This pin locks an aircraft's folding arm in its flight position. The crew fits and removes it by hand, without tools.

It stands upright through a fork whose two ears are 17.8 mm thick with 16 mm bores and a 56.4 mm slot between them. The arm's tongue, 56 mm thick, lies in the slot. The bush in the tongue and a steel socket in the lower ear will be made to suit your pin. The free arm may hang up to 0.5 mm out of line; the pin must pull it true, leave no play, and come out again after a day's load. In flight it carries a tilting moment of 0.64 kN m.

On the upper ear a switch 6 mm high ends 13 mm from the pin's axis. It must sense steel about 1 mm above it, only when the pin is home. On the other side, 20 mm from the axis, the arm's flange stands 4 mm above the ear. 80 a year.

A plain pin needs clearance to go in, and clearance is play. So the part inside the tongue is a 1:20 cone, from 15.97 mm down to 13.17 mm over 56 mm. Below it an M12 thread draws the cone home. The thread is 20 mm long, so when it bites the cone is still 20/20 = 1 mm loose, and turning the pin pulls the arm into line. A slender cone holds itself; turned back, the same thread jacks it free.

Above the cone, a parallel guide of 15.97 mm centres the pin in the upper ear. It must slide, so it keeps 16 - 15.97 = 0.03 mm of play. A second guide below the cone, of 13.17 mm, would need as much in its socket; the cone would then end the play in the tongue only. In flight the tilting moment presses the pin to opposite sides of its bores in the two ears, with about 0.64/0.071 = 9 kN each, and would close it. At rest the pin could still rock by 0.06 mm over its 85 mm, or 0.7 mm in a metre of arm.

The brief allows no play. So the cone runs on in place of a lower guide, to 13.17 - 11.7/20 = 12.6 mm at the thread, which still clears M12. It seats in the socket as well as in the tongue, and held in both the pin can't rock, whatever play the upper guide keeps.

The knob is 44 mm across with six flutes for the fingers. Its underside is 7 mm above the ear, which is 1 mm over the switch and 3 mm over the flange. The neck below it is 24 mm across and passes the switch.

A neck that landed on the ear just where the cone should tighten could leave play. The tongue has 0.4 mm of room in the slot, and the cone pushes it down 0.2 mm from the middle; the ear would then stop the pin with the cone still 0.2/20 = 0.01 mm loose, and more if the bush is bored large. So the neck's underside stays 0.5 mm above the ear, and only the cone stops the pin. Bush and socket are reamed in place in one pass, so that the cone seats in both at once, with the arm held true and its tongue down on the lower ear, until the knob stands 7 mm above the upper one.

I turn it from 42CrMo4, then harden it and grind cone and guide, since they slide under load at every use.

The model, in CadQuery:

```python
"""Lock pin. Its thread bites while the cone still has 1 mm of play, so that turning the knob lifts the arm into line. Drawn home, the cone holds itself;
turned back, the thread jacks it free."""

import cadquery as cq

LEAD_IN = 0.5
FORK_H = 92
FORK_SLOT = 56.4
PIN_D = 16
LOCK_SEAT = 12  # depth of the cone's seat in the socket
CONE_TAPER = 20
NECK_GAP = 0.5  # between neck and ear, so that only the cone stops the pin
LOCK_THREAD = 20
LOCK_KNOB = (44, 10)
LUG_H = 56

EAR_T = (FORK_H - FORK_SLOT) / 2
PIN_HEAD = (24, 7)
PIN_R = PIN_D / 2 - 0.015
PIN_RELIEF = (9.6, 2.5)  # behind the M12 thread
LOCK_SHANK = EAR_T + FORK_SLOT + LOCK_SEAT - LEAD_IN
CONE_Z, KNOB_Z = ((LUG_H - FORK_H) / 2, LEAD_IN - LOCK_SHANK), (PIN_HEAD[1], PIN_HEAD[1] + LOCK_KNOB[1])
CONE_END_R = PIN_R - (CONE_Z[0] - CONE_Z[1]) / CONE_TAPER / 2  # one cone through tongue and socket
LOCK_TIP = [(5, -LOCK_SHANK - LOCK_THREAD), (6, 1 - LOCK_SHANK - LOCK_THREAD), (6, -LOCK_SHANK - PIN_RELIEF[1]),
    (PIN_RELIEF[0] / 2, -LOCK_SHANK - PIN_RELIEF[1]), (PIN_RELIEF[0] / 2, -LOCK_SHANK), (6, -LOCK_SHANK)]
LOCK_GROUND = [(CONE_END_R, CONE_Z[1]), (PIN_R, CONE_Z[0]), (PIN_R, NECK_GAP)]
LOCK_HEAD = [(PIN_HEAD[0] / 2, NECK_GAP), (PIN_HEAD[0] / 2, KNOB_Z[0]), (LOCK_KNOB[0] / 2, KNOB_Z[0]), (LOCK_KNOB[0] / 2, KNOB_Z[1])]
FLUTE_D = 12

flutes = (
    cq.Workplane("XY", origin=(0, 0, KNOB_Z[0]))
    .polarArray((LOCK_KNOB[0] + 6) / 2, 0, 360, 6)
    .circle(FLUTE_D / 2)
    .extrude(LOCK_KNOB[1])
)

pin = (
    cq.Workplane("XZ")
    .polyline([(0, LOCK_TIP[0][1]), *LOCK_TIP, *LOCK_GROUND, *LOCK_HEAD, (0, KNOB_Z[1])])
    .close()
    .revolve(360, (0, 0), (0, 1))
    .cut(flutes)
)

result = pin
```
